Design the lower shell of a small steering servo for outdoor model cars. With the middle of its base as datum and X toward the motor, it meets a 23 by 12.4 mm shell at Z 6, whose posts reach 1 mm down inside: two square ones from X 0.9 to 2.0 with outer faces at Y ±5.14, and two across the corners at the -X end. A 20 by 9.8 mm circuit board, corners cut by about 2 mm, lies at Z 2.1 with solder down to Z 1.5 and a 3 g glued motor above it, which must be caught if the glue fails; three 1.1 mm wires lie side by side in the seam at X -11.5, under a 0.2 mm ridge at X -10.8, and must not pull out; four 1.2 mm screws with heads 2 mm wide and 0.6 mm high enter from below at X ±9.9, Y ±4.6. Yearly need: 200,000.

A shallow ABS tray, moulded with its mouth at the parting face, does all of this without side cores.

The floor is 1.1 mm thick, which leaves 0.4 mm under the solder. Corner ledges rise to Z 1.95, just 0.15 mm below the board, so a loose motor can drop no further. The same ledges thicken the screw seats: the heads sit in recesses 0.5 mm deep, and 1.45 mm of plastic remains above them instead of 0.6. The heads stand 0.1 mm proud of the base.

The wires leave through a notch open to the rim, 3.6 mm wide for three cores that measure 3.3 together. It is 0.85 mm deep, so closing the case squeezes each core by about a quarter. Two 0.2 mm ridges lie either side of the one above, and the wires are held in a slight zigzag. A pad behind the end wall lengthens the grip to 1.45 mm.

The rim has a 0.3 mm chamfer inside to guide the posts.

CAD program (CadQuery, mm):

```python
"""Bottom cover. Origin: middle of the base."""

import math
import cadquery as cq

CASE_L = 23
CASE_W = 12.4
CORNER_R, EDGE_R = 1, 0.25
BOTTOM_H = 6
MIDDLE_H = 10.4
SCREW_INSET, RECESS_R, RECESS_DEPTH = 1.6, 1.1, 0.5
WALL = 1
FLOOR = 1.1
DRAFT = 0.5
SHUT_DRAFT = 3
INSIDE_R, LEAD_IN = 0.25, 0.3
BOTTOM_POST_LEG = 2.3
WELL_DEPTH = 0.5
SCREW_HOLE_D = 1.35
SEAM_Z = BOTTOM_H + MIDDLE_H
WELL_Z = SEAM_Z - WELL_DEPTH
ROOM_L, ROOM_W = CASE_L - 2 * WALL, CASE_W - 2 * WALL
SCREW_X, SCREW_Y = CASE_L / 2 - SCREW_INSET, CASE_W / 2 - SCREW_INSET
SCREW_PLACES = [(i * SCREW_X, j * SCREW_Y) for i in (-1, 1) for j in (-1, 1)]
LEAN = math.tan(math.radians(DRAFT))
HEAD_ROOM = 0.15
MOTOR_L = 12
MOUNT_Z = WELL_Z - WALL  # the motor's upper end, which bears against the shell above
JAW_L, JAW_W = 1.45, 4.8
NOTCH_W, NOTCH_DEPTH = 3.6, 0.85
RIDGE_R, RIDGE_H, RIDGE_PITCH = 0.25, 0.2, 0.8  # two on the bottom cover, one between them on the middle case
JAW_X = JAW_L - CASE_L / 2  # the jaws' inner end
BOARD_T = 0.8
BOARD_Z = MOUNT_Z - MOTOR_L - BOARD_T
LEDGE_LEG, LEDGE_Z = 4.7, BOARD_Z - HEAD_ROOM  # corner ledges catch board and motor in a knock


def level(z):
    return cq.Workplane("XY", origin=(0, 0, z))


def room_outline(leg):
    """The inside of a shell, with a screw post across each corner."""
    return cq.Sketch().rect(ROOM_L, ROOM_W).vertices().chamfer(leg).reset()


def screw_channels(places, width):
    """Grooves that guide the case screws, each open toward the inside of the shell."""
    length = SCREW_INSET
    slots = []
    for x, y in places:
        inward = math.degrees(math.atan2(-math.copysign(1, y), -math.copysign(1, x)))
        slots.append(cq.Location((x, y, 0), (0, 0, 1), inward) * cq.Location((length / 2, 0, 0)))
    return cq.Sketch().push(slots).slot(length, width).reset()


# Outer shape
cover = (
    level(BOTTOM_H)
    .placeSketch(cq.Sketch().rect(CASE_L, CASE_W).vertices().fillet(CORNER_R).reset())
    .extrude(-BOTTOM_H, taper=DRAFT)
    .faces("<Z")
    .edges()
    .fillet(EDGE_R)
)

# Corner recesses for the screw heads
recesses = (
    level(0)
    .rarray(2 * (SCREW_X + RECESS_R), 2 * (SCREW_Y + RECESS_R), 2, 2)
    .rect(4 * RECESS_R, 4 * RECESS_R)
    .extrude(RECESS_DEPTH)
    .edges("|Z")
    .fillet(RECESS_R)
)
cover = cover.cut(recesses)

# Board room, with a lead-in at its mouth
room = (
    level(BOTTOM_H)
    .placeSketch(room_outline(BOTTOM_POST_LEG).vertices().fillet(2 * INSIDE_R).reset())
    .extrude(FLOOR - BOTTOM_H, taper=DRAFT)
    .faces("<Z")
    .edges()
    .fillet(INSIDE_R)
)
cover = (
    cover.cut(room)
    .faces(">Z")
    .wires(cq.selectors.LengthNthSelector(0))
    .edges()
    .chamfer(LEAD_IN)
)

# Corner ledges under the board, which also back the screw recesses
x, y = (CASE_L - WALL) / 2, (CASE_W - WALL) / 2
ledges = (
    level(FLOOR)
    .polyline([(x, y - LEDGE_LEG), (x, y), (x - LEDGE_LEG, y)])
    .close()
    .extrude(LEDGE_Z - FLOOR, taper=DRAFT)
    .mirror("XZ", union=True)
    .mirror("YZ", union=True)
)
cover = cover.union(ledges)

# Lower jaw of the lead's clamp: a pad on the end wall, the notch and two ridges
pad_l = JAW_L - WALL / 2
pad = (
    level(FLOOR)
    .center(JAW_X + BOTTOM_H * LEAN / 2 - pad_l / 2, 0)
    .rect(pad_l, JAW_W)
    .extrude(BOTTOM_H - FLOOR, taper=DRAFT)
)
notch = (
    level(BOTTOM_H)
    .center(JAW_X - JAW_L / 2, 0)
    .rect(2 * JAW_L, NOTCH_W)
    .extrude(-NOTCH_DEPTH, taper=SHUT_DRAFT)
)
ridges = (
    cq.Workplane("XZ")
    .center(JAW_X - JAW_L / 2, BOTTOM_H - NOTCH_DEPTH + RIDGE_H - RIDGE_R)
    .pushPoints([(-RIDGE_PITCH / 2, 0), (RIDGE_PITCH / 2, 0)])
    .circle(RIDGE_R)
    .extrude(NOTCH_W / 2, both=True)
)
cover = cover.union(pad).cut(notch).union(ridges)

# Grooves and holes for the case screws
grooves = (
    level(BOTTOM_H)
    .placeSketch(screw_channels(SCREW_PLACES, SCREW_HOLE_D + 3 * BOTTOM_H * LEAN))
    .extrude(LEDGE_Z - BOTTOM_H, taper=DRAFT)
)
hole = cq.Solid.makeCone(SCREW_HOLE_D / 2, SCREW_HOLE_D / 2 + BOTTOM_H * LEAN, BOTTOM_H)
holes = level(0).pushPoints(SCREW_PLACES).eachpoint(lambda loc: hole.moved(loc), combine=True)
cover = cover.cut(grooves).cut(holes)

result = cover
```
